- Control face of a bench supply, lying 28° from horizontal above a vertical apron. Millimetres: u right from mid-width, v up the slope from the line where both faces meet.
- Sockets, M12: u -108/-88.95, v 36/62; each lead pushes 20 N.
- Voltage knob (-44, 62): 12 positions, 30° apart, in 10 V steps: 20 to 130 V or 140 to 250 V, as the rocker at (-44, 17) is set. Current knob (4, 24): 30 mA to 1.3 A over 300°. Bushes 9.5, flats 8.5; both need scales.
- Rockers: 19.2 × 13 at (-44, 17), (52, 17); 22 × 19.2 at (106, 54).
- Display 54 × 17 at (34, 70); 3 mm lamps at (66, 65.5/74.5). A window 72 × 26, stuck on the face at (37, 70), seals their openings.
- Circuit board, 12 behind the face: M3 at u -30/84, v 40/84.
- Earth stud M4 (108, 102); cover M3 (±75, 103).
- Chassis: M3 at u ±75, 15.15 below the line.
- End caps hide edges beyond u ±125.5, to ±131.
- Buffer splashes, ethanol; 2,000 a year.

The scales must outlast ethanol, so I engrave them 0.3 mm deep in the metal instead of printing them. That suggests anodised aluminium, and 5052 because it takes the one bend. The laser cuts the outline and all openings flat.

The sheet is 1.5 mm thick and 259 mm wide, so its edges run 4 mm under each cap and spills drip there. The slope is 110 mm long, to carry the cover's screws and the earth stud above the controls.

The holes for both bushes have flats 8.7 mm apart, so a hard turn can't spin the control. Board and cover use clinch parts in 4.2 mm holes. Those for the board are blind and end flush with the face, so buffer can't pass through their threads.

The voltage scale has 12 ticks, 30° apart. The current scale has 13, one for each 100 mA, with the dial starting at 30 mA. The 12 voltage ticks close a full circle, so by ticks alone a user couldn't tell the lowest voltage from the highest. Figures 2.5 mm high therefore stand outside the ticks, engraved 0.3 mm deep as well: both voltages at each of the 12, one above the other, clockwise from 20 and 140 V just left of the bottom to 130 and 250 V, and 0.5 and 1 A on the current scale. Their strokes are straight and 0.3 mm wide, like the ticks, and stay 0.9 mm clear of the holes for the board. The rocker that chooses the range has 20–130 engraved beside its left end and 140–250 beside its right, or a user could take 250 V for 130.

CAD program (CadQuery, mm):

```python
"""Front panel, placed as in the case: x = 0 is mid-width, with +x to the user's left; y = 0 is the case's rear wall and z = 0 the bench."""

import cadquery as cq
from math import cos, radians, sin

LEAST_A = 0.03
OUTPUT_A = 1.3
COVER_T = 1.2
HALF = 125.5
TOP = 93
DEPTH, BROW_Y, SLOPE = 180, 70, 28  # depth and slope of the front
ROUND = 6.5  # inside radius of the cover's and the panel's bends
SIDE_LAP = 4  # cover and panel reach under the caps' rims, so that a spill drips off outside the chassis
M4_CLEAR = 4.3
CLINCH_HOLE = 4.2
PANEL_T, APRON_Z = 1.5, 9
COS, SIN = cos(radians(SLOPE)), sin(radians(SLOPE))
KNEE_Z = TOP - (DEPTH - BROW_Y) * SIN / COS - COVER_T / COS
PANEL = cq.Plane(origin=(0, DEPTH, KNEE_Z), xDir=(-1, 0, 0), normal=(0, SIN, COS))
PANEL_TOP = 110
LAP_SCREWS, PANEL_STUD = [(u, 103) for u in (-75, 75)], (108, 102)
APRON_SCREWS = [(x, 18) for x in (-75, 75)]
SOCKET_U, SOCKET_PITCH, SOCKET_V, SOCKET_HOLE = -108, 19.05, (36, 62), 12.2
RED_SOCKETS, BLACK_SOCKETS = ([(SOCKET_U + k * SOCKET_PITCH, v) for v in SOCKET_V] for k in (0, 1))
SELECTOR, SELECTOR_HOLE, SELECTOR_FLATS, SETTINGS, STEP = (-44, 62), 9.7, 8.7, 12, 30  # 25 of finger room round each knob
LIMITER, LIMITER_TURN = (4, 24), 300  # the potentiometer that sets the current limit
TICK_R, TICK_W, TICK_DEPTH = (14, 18), 0.3, 0.3
ROCKER_L = 19.2
ROCKER_W = 13
POWER_W = 22
DISPLAY_AT, ROCKER_V, POWER_AT = (34, 70), 17, (106, 54)
RANGE_AT, CHOICE_AT = (SELECTOR[0], ROCKER_V), (52, ROCKER_V)
LAMPS = [(DISPLAY_AT[0] + 32, DISPLAY_AT[1] + v) for v in (4.5, -4.5)]
DISPLAY_CUT, DISPLAY_ROUND, LAMP_HOLE = (54, 17), 1, 3.5
METER_POSTS = [(u, v) for u in (-30, 84) for v in (40, 84)]


def slope_point(v, height=0):
    """y and z of the place v up the slope, height above the panel's face."""
    return DEPTH - v * COS + height * SIN, KNEE_Z + v * SIN + height * COS


def flatted(d, across):
    return cq.Sketch().circle(d / 2).rect(across, d, mode="i")


TICK_ANGLES = [270 - STEP / 2 - k * STEP for k in range(SETTINGS)]  # each 10 V
LIMITER_START = 90 + LIMITER_TURN / 2
LIMIT_ANGLES = [LIMITER_START - LIMITER_TURN * (k / 10 - LEAST_A) / (OUTPUT_A - LEAST_A) for k in range(1, round(10 * OUTPUT_A) + 1)]  # each 100 mA
TICKS = [
    cq.Location((*knob, 0), (0, 0, 1), angle) * cq.Location((sum(TICK_R) / 2, 0, 0))
    for knob, angles in ((SELECTOR, TICK_ANGLES), (LIMITER, LIMIT_ANGLES))
    for angle in angles
]

# figures 2.5 high, of straight strokes as wide as the ticks; the strokes are lettered as in a seven-segment display
FIGURE_PITCH, LINE_PITCH = 1.9, 3.3
FIGURE_R = 22.8  # between the ticks and the board's clinch holes
RANGE_FIGURES = 18.4  # from the rocker's middle, clear of its bezel
LEVEL, UPRIGHT = (1.4, TICK_W), (TICK_W, 1.4)
STROKES = {
    "a": ((0, 1.1), LEVEL),
    "b": ((0.55, 0.55), UPRIGHT),
    "c": ((0.55, -0.55), UPRIGHT),
    "d": ((0, -1.1), LEVEL),
    "e": ((-0.55, -0.55), UPRIGHT),
    "f": ((-0.55, 0.55), UPRIGHT),
    "g": ((0, 0), LEVEL),
    "point": ((0, -1.1), (TICK_W, TICK_W)),
}


def figure(strokes):
    sketch = cq.Sketch()
    for name in strokes:
        middle, size = STROKES[name]
        sketch = sketch.push([middle]).rect(*size)
    return sketch.clean()


FIGURES = {
    **{str(k): figure(strokes) for k, strokes in enumerate("abcdef bc abdeg abcdg bcfg acdfg acdefg abc abcdefg abcdfg".split())},
    "A": figure("abcefg"),
    "-": figure("g"),
    ".": figure(["point"]),
}


def beside_tick(knob, angle, rise=0):
    return knob[0] + FIGURE_R * cos(radians(angle)), knob[1] + FIGURE_R * sin(radians(angle)) + rise


def engraving(text, u, v):
    """The text's figures, with its middle at u and v."""
    start = u - FIGURE_PITCH * (len(text) - 1) / 2
    return [FIGURES[sign].moved(cq.Location((start + k * FIGURE_PITCH, v, 0))) for k, sign in enumerate(text) if sign != " "]


LEGENDS = [
    *(
        (str(least + 10 * k), *beside_tick(SELECTOR, angle, rise))
        for least, rise in ((20, LINE_PITCH / 2), (140, -LINE_PITCH / 2))  # the low range stands above the high one
        for k, angle in enumerate(TICK_ANGLES)
    ),
    ("0.5", *beside_tick(LIMITER, LIMIT_ANGLES[4])),
    ("1 A", *beside_tick(LIMITER, LIMIT_ANGLES[9])),
    ("20-130", RANGE_AT[0] - RANGE_FIGURES, ROCKER_V),
    ("140-250", RANGE_AT[0] + RANGE_FIGURES, ROCKER_V),
]

# the bent sheet
inner_knee = slope_point(PANEL_T * (1 - SIN) / COS, -PANEL_T)
panel = (
    cq.Workplane("YZ")
    .polyline([
        (DEPTH, APRON_Z),
        (DEPTH, KNEE_Z),
        slope_point(PANEL_TOP),
        slope_point(PANEL_TOP, -PANEL_T),
        inner_knee,
        (DEPTH - PANEL_T, APRON_Z),
    ])
    .close()
    .extrude(HALF + SIDE_LAP, both=True)
    .edges(cq.selectors.NearestToPointSelector((0, *inner_knee)))
    .fillet(ROUND)
    .edges(cq.selectors.NearestToPointSelector((0, DEPTH, KNEE_Z)))
    .fillet(ROUND + PANEL_T)
)

# the cut-outs of the sloping face, in u and v
knob_hole = flatted(SELECTOR_HOLE, SELECTOR_FLATS)
panel = (
    panel.copyWorkplane(cq.Workplane(PANEL))
    .placeSketch(*[knob_hole.moved(cq.Location((u, v, 0))) for u, v in (SELECTOR, LIMITER)])
    .cutBlind(-PANEL_T)
    .pushPoints(RED_SOCKETS + BLACK_SOCKETS)
    .circle(SOCKET_HOLE / 2)
    .cutBlind(-PANEL_T)
    .pushPoints(LAP_SCREWS + METER_POSTS)
    .circle(CLINCH_HOLE / 2)
    .cutBlind(-PANEL_T)
    .pushPoints([PANEL_STUD])
    .circle(4 / 2)
    .cutBlind(-PANEL_T)
    .pushPoints(LAMPS)
    .circle(LAMP_HOLE / 2)
    .cutBlind(-PANEL_T)
    .pushPoints([RANGE_AT, CHOICE_AT])
    .rect(ROCKER_L, ROCKER_W)
    .cutBlind(-PANEL_T)
    .pushPoints([POWER_AT])
    .rect(POWER_W, ROCKER_L)
    .cutBlind(-PANEL_T)
    .pushPoints([DISPLAY_AT])
    .rect(DISPLAY_CUT[0] - 2 * DISPLAY_ROUND, DISPLAY_CUT[1] - 2 * DISPLAY_ROUND)
    .offset2D(DISPLAY_ROUND)
    .cutBlind(-PANEL_T)
    .pushPoints(TICKS)
    .rect(TICK_R[1] - TICK_R[0], TICK_W)
    .cutBlind(-TICK_DEPTH)
)

# the figures of both scales and of the range rocker
panel = (
    panel.copyWorkplane(cq.Workplane(PANEL))
    .placeSketch(*[sign for legend in LEGENDS for sign in engraving(*legend)])
    .cutBlind(-TICK_DEPTH)
)

# the apron's screw holes
panel = (
    panel.copyWorkplane(cq.Workplane("XZ", origin=(0, DEPTH, 0)))
    .pushPoints(APRON_SCREWS)
    .circle(M4_CLEAR / 2)
    .cutBlind(PANEL_T)
)

result = panel
```
